One long side of a greenhouse cart's deck frame, 20 mm high like its neighbours. Positions are along its length from the middle.

- End members lie across both ends, their inner faces at ±430. Each brings one M5 screw on this part's centre line.
- Cross members butt against the inner face at ±368, with an M5 thread in the middle of their ends. Corner brackets beside them need an M5 thread in the inner face at ±398.
- Deck plate: M4 from above at ±248 and ±348. On one side of the cart a tray holder adds M4 at -55 and 179.
- Wheel covers: M5 at mid-height of the outer face, at ±153.
- Worst load: 380 N down at an end member's centre, ±440, carried at the cross member.
- Nothing may stand out beyond the outer face where the cross members are fixed. Damp air; 40 a year.

A dozen fixing points on three faces, not the same on both sides of the cart, speak for stock slotted profile. For ten of them a nut slides into place, so one drawing serves both sides and no thread has to be positioned. I saw 20 x 20 mm profile in 6063-T6 to 860 mm, which fills the space between the end members, and anodise it.

The core hole is tapped M5, 17 mm deep, at both ends for the end members' screws. At ±368 a 5.5 mm hole goes through from the outer face, with a 9 mm counterbore 6 mm deep. The cap screw into the cross member then lies below the surface.

The overhang beyond the cross member is short: 380 N at 72 mm make 27 N m. The profile's section modulus is about 740 mm³, and the holes lie near mid-height where they cost little, so the stress is about 37 MPa.

The part in build123d (millimetres):

```python
"""Outer rail."""

from build123d import *

CLEAR = {3: 3.4, 4: 4.5, 5: 5.5, 6: 6.6}  # clearance holes, ISO 273 medium
CBORE_D, CBORE_DEPTH = 9, 6  # for M5 cap screws
SIDES = (-1, 1)
AXLE_X = 168  # half the wheelbase
RAIL, SLOT_W, SLOT_LIP, SLOT_ROOM, SLOT_DEPTH, CORE_D, CORE_TAP = 20, 6, 2, 12, 6, 4.2, 17
FRAME_L = 900
FRAME_W = 440
OUTER_RAIL_Y = (FRAME_W - RAIL) / 2
CROSS_RAIL_X = 368
INNER_RAIL_Y = 105
MEMBER_POSTS = [(-16, s * INNER_RAIL_Y) for s in SIDES]
CORNER_POST_X = (-317, 304)
CORNER_POSTS = [(x, t * INNER_RAIL_Y) for x in CORNER_POST_X for t in SIDES]
AXLE_POSTS = [(s * (AXLE_X + x), y) for s in SIDES for x, y in MEMBER_POSTS]
POSTS = CORNER_POSTS + AXLE_POSTS


def rail_outline():
    """The corners of the slotted profile, once round."""
    half, mouth, room = RAIL / 2, SLOT_W / 2, SLOT_ROOM / 2
    slot = [(mouth, half), (mouth, half - SLOT_LIP), (room, half - SLOT_LIP), (room, half - SLOT_LIP - 1), (mouth, half - SLOT_DEPTH)]
    side = [(half - 0.8, half), *slot, *[(-u, v) for u, v in slot[::-1]], (0.8 - half, half)]
    return [*side, *[(-v, u) for u, v in side], *[(-u, -v) for u, v in side], *[(v, -u) for u, v in side]]


def make_rail(length, tapped=True, from_front=(), from_above=(), from_below=()):
    """A length of the profile along X, with counterbored M5 holes that enter from -Y, +Z or -Z."""
    with BuildPart() as rail:
        with BuildSketch(Plane.YZ):
            Polygon(*rail_outline(), align=None)
            Circle(CORE_D / 2, mode=Mode.SUBTRACT)
        extrude(amount=length / 2, both=True)
        if tapped:
            with Locations(*[Plane.YZ.offset(s * length / 2) for s in SIDES]):
                Hole(5 / 2, CORE_TAP)
        for places, way in ((from_front, (0, -1, 0)), (from_above, (0, 0, 1)), (from_below, (0, 0, -1))):
            for x in places:
                with Locations(Plane(Vector(x, 0, 0) + Vector(way) * RAIL / 2, z_dir=way)):
                    CounterBoreHole(CLEAR[5] / 2, CBORE_D / 2, CBORE_DEPTH)
    return rail.part


RAILS = {
    "End rail": dict(length=FRAME_W, tapped=False, from_front=[s * OUTER_RAIL_Y for s in SIDES]),
    "Outer rail": dict(length=FRAME_L - 2 * RAIL, from_front=[s * CROSS_RAIL_X for s in SIDES]),
    "Cross rail": dict(length=FRAME_W - 2 * RAIL, from_front=[s * INNER_RAIL_Y for s in SIDES]),
    "Seat rail": dict(length=2 * CROSS_RAIL_X - RAIL, **dict.fromkeys(["from_above", "from_below"], sorted({x for x, _ in POSTS})))}

result = make_rail(**RAILS['Outer rail'])
```
